In the front of a linear actuator, a ring must hold the rotor's front bearing against a forward pull of 890 N, with no end float. Measured from the mounting face, it goes into an M29 x 0.75 thread that runs from 1.5 mm ahead to 2.5 mm behind, and it must bear on a steel washer, 28 mm across with a 20 mm bore, whose face lies 3.7 mm behind; a wave washer of 27.6 x 23 mm, pressed to 1.4 mm high, has to sit centred between the two and add 160 N. A 14.95 mm shaft turns through the ring, nothing may stand more than 1.5 mm ahead of the face, it is tightened to 1 N m from the front, and the yearly need is 10,000.

Two jobs meet here: a hard stop for the pull and a seat for the spring washer. A stepped ring does both, and I turn it from 6061-T6 bar, as everything but the spanner holes is round.

The threaded part is 3 mm thick. Behind it a boss stands out by 1.4 mm, exactly the wave washer's working height, so the spring reaches its 160 N as the boss lands on the flat washer. The boss is 22.6 mm across to centre the wave washer's 23 mm bore, with a 0.6 mm lead-in. It bears on the flat washer between 20 and 21.4 mm, 45 mm² in all, so 890 N presses with 20 MPa.

Run home, the front face stands 0.7 mm ahead of the mounting face, inside the limit. The 15.8 mm bore leaves 0.4 mm round the shaft. Two 2 mm holes, 21.4 apart and 1.8 deep, take a pin spanner, which needs no room outside the thread.

CAD program (CadQuery, mm):

```python
"""Preload ring. z = 0 is its front face."""

import math
import cadquery as cq

LEAD_IN = 0.3
WAVE_H = 1.4
RING_D = 29
RING_T = 3
RING_BORE = 15.8
RING_STOP_D, RING_STOP_LEAD = 22.6, 0.6  # the boss centres the wave washer
PIN_HOLE_D, PIN_HOLE_R, PIN_HOLE_DEEP = 2, 10.7, 1.8


def tan(degrees):
    return math.tan(math.radians(degrees))


def section(*points):
    """A half section (radius, z) to revolve about the axis."""
    return cq.Workplane("XZ").polyline(points).close()


c, stop = LEAD_IN, -RING_T - WAVE_H
ring = section(
    (RING_BORE / 2, 0),
    (RING_D / 2 - 2 * c, 0),
    (RING_D / 2, -2 * c),
    (RING_D / 2, c - RING_T),
    (RING_D / 2 - c, -RING_T),
    (RING_STOP_D / 2, -RING_T),
    (RING_STOP_D / 2, stop + RING_STOP_LEAD),
    (RING_STOP_D / 2 - RING_STOP_LEAD, stop),
    (RING_BORE / 2, stop),
).revolve(360, (0, 0), (0, 1))

# Holes for the pin spanner
point = PIN_HOLE_D / 2 * tan(31)
pin_hole = section(
    (0, 0),
    (PIN_HOLE_D / 2, 0),
    (PIN_HOLE_D / 2, -PIN_HOLE_DEEP),
    (0, -PIN_HOLE_DEEP - point),
).revolve(360, (0, 0), (0, 1))
for x in (PIN_HOLE_R, -PIN_HOLE_R):
    ring = ring.cut(pin_hole.translate((x, 0, 0)))

result = ring
```
